Please design the band that wraps the end of a vehicle module. Measure across from the centreline, up from the ground, and back from the end face. The band's outside is 2,700 mm wide, and its sides run 410 mm back to meet the side panels. Its top is flush with two wheel plates at 655 mm.

Inside, a round hoop of 317 mm radius is centred 970 out and 335 back at each side. A battery with feet 1,100 wide slides in through the end, over a floor at 401 mm. At the corners, stop buttons stick out underneath, and their tops reach 348 mm. Threaded recovery pads lie behind the end face, with M10 holes 640 and 810 out, 315 and 370 up. Expect knocks from carts, and spray. 80 a year.

A single strip of 4 mm S235 goes round the end and both sides, so there is no joint at the corners where carts hit. It is laser-cut flat with all its openings, then rolled to a 280 mm outside radius at each corner. That radius clears the hoop and avoids a sharp corner.

The middle is open from the top down to the floor, 1,120 mm wide, which gives the battery's feet 10 mm each side above the 12 mm radii in its lower corners. On the floor itself the feet would touch those radii, so the battery is slid in 5 mm above it, where 7.7 mm is left each side. Below and beside it the band continues down to 280 mm, and beside it covers the pads.

Towards the corners the lower edge rises to 350 mm, which clears the stop buttons by 2 mm; a short stretch rises further, to 375. Eight 11 mm holes match the recovery threads, and there is one further hole of the same size. Nothing passes through that one, so a blanking plug shuts it against spray. The strip is welded in and painted with the frame.

The model, in CadQuery:

```python
"""Skirt. The band round the end module, rolled at both corners.

x runs across from the centreline and z up from the ground; the end face is at y = 3010, and back from it is -y.
"""

import cadquery as cq

SIDES = (1, -1)
CLEAR = {3: 3.4, 4: 4.5, 5: 5.5, 6: 6.6, 8: 9, 10: 11, 12: 13.5, 14: 15.5, 16: 17.5, 20: 22}  # ISO 273 clearance holes
DECK_Z = 508
ROLLER_D = 100
ROLLER_Z = DECK_Z - ROLLER_D / 2
BLOCK_H = 42.9
RAIL_T = 20
RAIL_Z = ROLLER_Z - BLOCK_H
BEAM_TOP = RAIL_Z - RAIL_T
SKIN = 4
HALF_W = 1350
SEAM_Y = 2600
FRONT_Y = 3010
ARCH_Z = 350
BAND_Z = 655
TOW_SCREWS = [(x, z) for x in (640, 810) for z in (315, 370)]
SKIRT_PLUG = (-170, 350)
CORNER_R = 280
RIB_X = (560, 705)
FLOOR_T = 6
FLOOR_Z = BEAM_TOP + FLOOR_T


def rounded_block(half_w, front_y, radius):
    """A block from the seam to front_y, rounded at its two front corners."""
    return (
        cq.Workplane("XY", origin=(0, SEAM_Y, 280))
        .box(2 * half_w, front_y - SEAM_Y, BAND_Z - 280, centered=(True, False, False))
        .edges("|Z and >Y")
        .fillet(radius)
    )


ALONG = cq.Workplane("XZ", origin=(0, FRONT_Y, 0))  # (x, z), normal -y
DEPTH = FRONT_Y - SEAM_Y

band = rounded_block(HALF_W, FRONT_Y, CORNER_R).cut(
    rounded_block(HALF_W - SKIN, FRONT_Y - SKIN, CORNER_R - SKIN)
)

opening = (
    ALONG.polyline([(RIB_X[0], BAND_Z), (RIB_X[0], FLOOR_Z), (-RIB_X[0], FLOOR_Z), (-RIB_X[0], BAND_Z)])
    .close()
    .extrude(DEPTH)
    .edges("|Y and <Z")
    .fillet(12)
)

arch = (
    ALONG.polyline([(885, 280), (940, 375), (1060, 375), (1100, ARCH_Z), (HALF_W, ARCH_Z), (HALF_W, 280)])
    .close()
    .extrude(DEPTH)
    .edges("|Y and >Z")
    .fillet(30)
    .edges(cq.selectors.NearestToPointSelector((1100, (SEAM_Y + FRONT_Y) / 2, ARCH_Z)))
    .fillet(20)
)

holes = (
    ALONG.pushPoints([(s * x, z) for s in SIDES for x, z in TOW_SCREWS] + [SKIRT_PLUG])
    .circle(CLEAR[10] / 2)
    .extrude(SKIN)
)

result = band.cut(opening).cut(arch).cut(arch.mirror("YZ")).cut(holes)
```
